This closes the upper end of a nitrogen cylinder and joins it to the eye that the strut hangs from. 300 a year.

Datum: the cylinder's end face, inward positive. The tube is 96 outside. It has an M85 × 1.5 thread for the first 21 mm, and an 80 mm honed bore from 29 mm on. The piston comes close, so nothing may reach deeper than 50. Outside, the eye has a 36 mm socket, 24 deep, and pushes with up to 49 kN.

Allow for 250 bar. A charging valve, a gauge 25 mm across and a burst disc must all reach the gas. Each has an M10 × 1 stud, 10 long, and a flat collar of 19. They must sit within one quarter of the rim, as a rail hides much of the rest. The gas has to stay in for years, outdoors-like dirt and splashes included.

At 250 bar the gas pushes with 25 × π/4 × 80² = 126 kN. The thread engages over 17 mm; counting half of that cylinder as metal, 2,200 mm², it shears with 57 N/mm². C45, turned in one piece, carries that easily.

The thread doesn't seal. Beyond it a land of 79.9 enters the honed bore, with a groove at 32 mm for a 4 mm O-ring. The nose ends at 42.

Outside the tube stands a rim 30 high, which gives the three ports room. They are 40° apart, so their centres lie 33 mm from each other and the gauge fits. Each has a spot face for the collar and a recess for a small O-ring. Cross holes of 5 lead to a 10 mm hole up the middle. A 36 mm spigot is pressed into the eye with 0.06 mm of interference. Two holes in the rim's face take a pin spanner.

CAD program (build123d, mm):

```python
"""Cylinder plug."""

import math
from dataclasses import dataclass
from build123d import *

STOCK = 4
LEAD = 0.8
FIRM = 0.06
SLIP = 0.1
PITCH = {3: 0.5, 4: 0.7, 5: 0.8, 6: 1, 8: 1.25, 10: 1.5, 12: 1.75, 16: 2, 20: 2.5}
POINT, JIG_POINT = (math.tan(math.radians(90 - angle / 2)) for angle in (140, 118))  # height of a drill's point, per mm of radius: on the mill, and in a jig
FITTING_THREAD = (10, 1)  # M10 x 1, of the gas fittings
EYE_SOCKET = 36
CYLINDER_D = 96
VALVE_RIM = 30
CYLINDER_BORE = 80
CYLINDER_THREAD = 85
THREAD_LENGTH = 20
PLUG_LENGTH = 42


def top(z, x=0, y=0, turn=0):
    return Plane((x, y, z), (*polar(1, turn), 0), (0, 0, 1))


def under(z, x=0, y=0):
    return Plane((x, y, z), (1, 0, 0), (0, 0, -1))


def facing(origin, normal):
    return Plane(origin, z_dir=normal)


def radial(r, angle, z):
    return facing((*polar(r, angle), z), (*polar(1, angle), 0))


def polar(r, angle):
    return r * math.cos(math.radians(angle)), r * math.sin(math.radians(angle))


def corners(points):
    """Each corner with the ways to its neighbours, and its radius."""
    spots = [Vector(*p[:2]) for p in points]
    for k, (p, spot) in enumerate(zip(points, spots)):
        yield spot, (spots[k - 1] - spot).normalized(), (spots[(k + 1) % len(spots)] - spot).normalized(), p[2] if len(p) > 2 else 0


def outline(points):
    runs = []
    for spot, a, b, r in corners(points):
        half = math.radians(a.get_angle(b)) / 2
        runs.append((spot + a * (r / math.tan(half)), spot + (a + b).normalized() * (r / math.sin(half) - r), spot + b * (r / math.tan(half)), r))
    edges = []
    for (start, middle, end, r), after in zip(runs, [*runs[1:], runs[0]]):
        if r:
            edges.append(Edge.make_three_point_arc(start, middle, end))
        if (after[0] - end).length > 1e-5:
            edges.append(Edge.make_line(end, after[0]))
    return Face(Wire(edges))


def spin(at, points, mode=Mode.ADD):
    """Revolves an outline of (radius, height) about the plane's normal."""
    section = Plane(at.origin, at.x_dir, at.x_dir.cross(at.z_dir)) * outline(points)
    return revolve(section, Axis(at.origin, at.z_dir), mode=mode)


@dataclass
class Seat:
    """A round recess, cut down to its plane. core: the hole that is already there; boss: what is left standing; lead: its chamfer; cast: wall and floor have only their stock;
    ground: an H7 seat for a bought unit that is too large for the boring head."""
    name: str
    at: Plane
    d: float
    height: float = STOCK
    core: float = 0
    boss: float = 0
    lead: float = 0
    cast: bool = False
    ground: bool = False

    def tools(self):
        r, b, h, c = self.d / 2, self.boss / 2, self.height, self.lead
        wall = [(r, h - c), (r + c, h)] if c and not b else [(r, h)]
        boss = [(b - c, h), (b, h - c)] if c and b else [(b, h)]
        return [spin(self.at, [(b, 0), (r, 0), *wall, *boss], Mode.PRIVATE)]


@dataclass
class Holes:
    """Holes under a plane: "drill", "tap" or "ream". sink: a counterbore's diameter and depth; cone: a countersink; jig: drilled in a jig; fine: a pitch that isn't the coarse one."""
    name: str
    at: Plane
    points: list
    kind: str
    d: float
    depth: float
    blind: bool = True
    sink: tuple = ()
    cone: float = 0
    jig: bool = False
    fine: float = 0

    pitch = property(lambda h: h.fine or PITCH[h.d])

    @property
    def drill(self):
        return round(self.d - self.pitch, 1) if self.kind == "tap" else self.d - (0.1 if self.jig else 0.2) * (self.kind == "ream")

    @property
    def drill_depth(self):
        return self.depth + (2 * self.pitch if self.kind == "tap" else 2 * (self.kind == "ream" and not self.jig))

    def tools(self):
        r, pilot = self.d / 2, self.drill / 2
        over = 0.5 * self.jig
        mouth = [(self.sink[0] / 2, 0), (self.sink[0] / 2, -self.sink[1]), (r, -self.sink[1])] if self.sink else [(r, over)]
        if self.cone:
            mouth = [(self.cone / 2 + over, over), (mouth[0][0], mouth[0][0] - self.cone / 2), *mouth[1:]]
        floor = [(0, -self.depth)]
        if self.blind:
            floor = [(pilot, -z) for z in sorted({self.depth, self.drill_depth}) if pilot < r] + [(0, -self.drill_depth - (JIG_POINT if self.jig else POINT) * pilot)]
        tool = spin(Plane.XY, [(0, mouth[0][1]), *mouth, (r, -self.depth), *floor], Mode.PRIVATE)
        return [self.at.location * Pos(*p) * tool for p in self.points]


def machine(cuts):
    add([tool for cut in cuts for tool in cut.tools()], mode=Mode.SUBTRACT)


def eased(points):
    return [tuple(p)[:2] for spot, a, b, c in corners(points) for p in ((spot + a * c, spot + b * c) if c else (spot,))]


GAS_GROOVE = (3.3, 5.2, 32)
PORT_RECESS = (15, 1.6)
SPOT_FACE = (22, 2)


def male_thread(d, z, length):
    """From a shoulder at z: relief and thread."""
    return [(d / 2 - 1.2, z), (d / 2 - 1.2, z + 3), (d / 2, z + 3), (d / 2, z + length)]


def sealed_nose(length):
    """What goes into the cylinder: the thread, and a land with its O-ring groove."""
    land, root, (_, width, at) = (CYLINDER_BORE - SLIP) / 2, CYLINDER_BORE / 2 - GAS_GROOVE[0], GAS_GROOVE
    return [*male_thread(CYLINDER_THREAD, 0, THREAD_LENGTH), (land, THREAD_LENGTH), (land, at), (root, at), (root, at + width), (land, at + width), (land, length, LEAD)]


def spanner_holes(at, r):
    return Holes("holes for a pin spanner", at, [(-r, 0), (r, 0)], "drill", 6, 7, jig=True)


def cylinder_plug_profile():
    spigot = (EYE_SOCKET + FIRM) / 2
    return eased([(0, -VALVE_RIM - 22), (spigot, -VALVE_RIM - 22, LEAD), (spigot, -VALVE_RIM), (CYLINDER_D / 2, -VALVE_RIM, 1), (CYLINDER_D / 2, 0), *sealed_nose(PLUG_LENGTH), (0, PLUG_LENGTH)])


GAS_ANGLES = {"Charging valve": 170, "Pressure gauge": 210, "Burst disc": 250}
GAS_PORTS = {piece: radial(CYLINDER_D / 2 - SPOT_FACE[1], angle, -VALVE_RIM / 2) for piece, angle in GAS_ANGLES.items()}


def gas_port_cuts(at):
    size, pitch = FITTING_THREAD
    return [Seat("spot face", at, *SPOT_FACE), Holes("port", at, [(0, 0)], "tap", size, 14, sink=PORT_RECESS, fine=pitch),
            Holes("gas way", at, [(0, 0)], "drill", 5, CYLINDER_D / 2 - SPOT_FACE[1] - 3, False, jig=True)]


def cylinder_plug_cuts():
    return [Holes("gas way", top(PLUG_LENGTH), [(0, 0)], "drill", 10, PLUG_LENGTH + VALVE_RIM / 2 + 5, jig=True), spanner_holes(under(-VALVE_RIM), 36),
            *[cut for at in GAS_PORTS.values() for cut in gas_port_cuts(at)]]


profile = cylinder_plug_profile()
cuts = cylinder_plug_cuts()

with BuildPart() as part:
    spin(Plane.XY, profile)
    if cuts:
        machine(cuts)

result = part.part
```
